Builders sometimes fit a 14 mm wide camera where the drone's nose is built for 20 mm. This part takes up the difference, one on each side, 4,000 a year.

Measured from the centre line and the craft's centre, a round 3.5 mm metal standoff stands at x = 9.6, y = 66.7 mm. It is 15 mm long, between the guard below and the top plate above. A fixed side plate has its inner face at x = 10.1 mm and its front edge at y = 63.5 mm. The camera's M2 pivot screw runs along x at y = 58.2 mm, 3.5 mm below the top plate, and comes in through that side plate.

For a 20 mm camera, which hangs about 5 mm below the top plate, the part must move out of the way by hand and stay there. It should survive crashes.

Moving by hand and staying put suggests a soft sleeve on the standoff. In TPU, a 3.3 mm bore stretches over the 3.5 mm post and grips it without a screw, and the material bends in a crash. A small injection mould suits 4,000 a year.

The ear is 7 mm high. Pushed up against the top plate, its mid-height hole lies at the 3.5 mm the pivot needs. Pushed down onto the guard it drops 8 mm, so its top clears a wide camera that hangs 5 mm down.

The arm fills the space from the camera to the side plate, x = 7.1 to 10.1 mm, so it is 3 mm thick and backed by the plate. Its rear end is rounded about the 2.2 mm hole. The sleeve is 5.8 mm across, with a lead-in at both ends. The shape is the same above and below mid-height, so one part turned over serves the other side.

The model, in build123d:

```python
"""Camera ear. The right ear; turned over, it is the left one.

The origin lies on the standoff's axis, at the ear's mid-height; the nose points to +y.
"""

from build123d import *

NOSE_X, NOSE_Y = 9.6, 66.7
M2_CLOSE = 2.2
LEAD_IN = 0.3
CAMERA_W = 20.2  # between the side plates; with the ears slid down, a 20 mm FPV camera fits, or a 19 mm one with its two 0.5 mm washers
POST_D = 3.5
SLEEVE_BORE = POST_D - 0.2  # stretches over a standoff
SMALL_CAMERA_W = 14.2  # a 14 mm FPV camera goes between the ears
EAR_H, EAR_SLEEVE_D, PIVOT_Y = 7, 5.8, 58.2


def sleeve_bore(d, height):
    """The bore that goes over a standoff, with a lead-in at each end."""
    r = d / 2
    with BuildPart(mode=Mode.PRIVATE) as bore:
        with BuildSketch(Plane.XZ):
            Polygon((0, 0), (r + LEAD_IN, 0), (r, LEAD_IN), (r, height - LEAD_IN), (r + LEAD_IN, height), (0, height), align=None)
        revolve(axis=Axis.Z)
    return bore.part


inner, reach = SMALL_CAMERA_W / 2 - NOSE_X, PIVOT_Y - NOSE_Y
bore = Pos(0, 0, -EAR_H / 2) * sleeve_bore(SLEEVE_BORE, EAR_H)
with BuildPart() as ear:
    with BuildSketch(Plane.YZ.offset(inner)):
        with Locations((reach / 2, 0)):
            Rectangle(-reach, EAR_H)
        with Locations((reach, 0)):
            Circle(EAR_H / 2)
            Circle(M2_CLOSE / 2, mode=Mode.SUBTRACT)
    extrude(amount=(CAMERA_W - SMALL_CAMERA_W) / 2)
    chamfer(ear.faces().sort_by(Axis.X)[0].inner_wires()[0].edges(), 2 * LEAD_IN)
    chamfer(ear.faces().sort_by(Axis.X)[-1].outer_wire().edges().sort_by(Axis.Y)[:-1], LEAD_IN)
    Cylinder(EAR_SLEEVE_D / 2, EAR_H)
    add(bore, mode=Mode.SUBTRACT)

result = ear.part
```
